- Fills the gap between a ball bearing's inner ring and the cheek of a yoke, one on each side of a belt pulley.
- Axle: 9.99 diameter, fixed in the cheeks.
- Cheeks 38 apart. The two inner rings' outer faces are 32 apart, in the middle.
- The inner rings stand still and reach to 15 diameter; the seals and outer rings beyond them turn at 2000 rpm.
- Side load: only what a wandering belt gives.
- The pulley must keep about 0.2 of end play in all, so that no tolerance squeezes its bearings.
- Slipped in by hand before the axle is pushed through. 600 a year.

The length matters most. From 38 mm between the cheeks I take 32 mm for the bearings and 0.2 mm for play, which leaves 5.8 mm, or 2.9 mm for each spacer.

An outside diameter of 13 mm stays 1 mm inside the edge of the standing inner ring, so it can't rub on the seal. The bore is 10.1 mm and slides over the axle with 0.11 mm play. That leaves a wall of 1.45 mm, enough to handle and to turn.

Free-cutting steel comes off the bar quickly, bored and parted in one clamping. The parted face is then ground, which brings the length to size and makes both faces parallel. Blackening, then oiling, slows rust indoors and adds almost nothing to the length.

The model, in CadQuery:

```python
"""Spacer."""

import cadquery as cq

END_FLOAT = 0.2  # the belt pulley's end play in all, so that no tolerance loads its bearings
IDLER_BEARING = (10, 26, 8)
IDLER_SEAT_Y = 8
YOKE_GAP = 38
SPACER_D, SPACER_BORE = 13, 10.1
SPACER_L = (YOKE_GAP - END_FLOAT) / 2 - IDLER_SEAT_Y - IDLER_BEARING[2]

result = (
    cq.Workplane("XY")
    .circle(SPACER_D / 2)
    .circle(SPACER_BORE / 2)
    .extrude(SPACER_L)
)
```
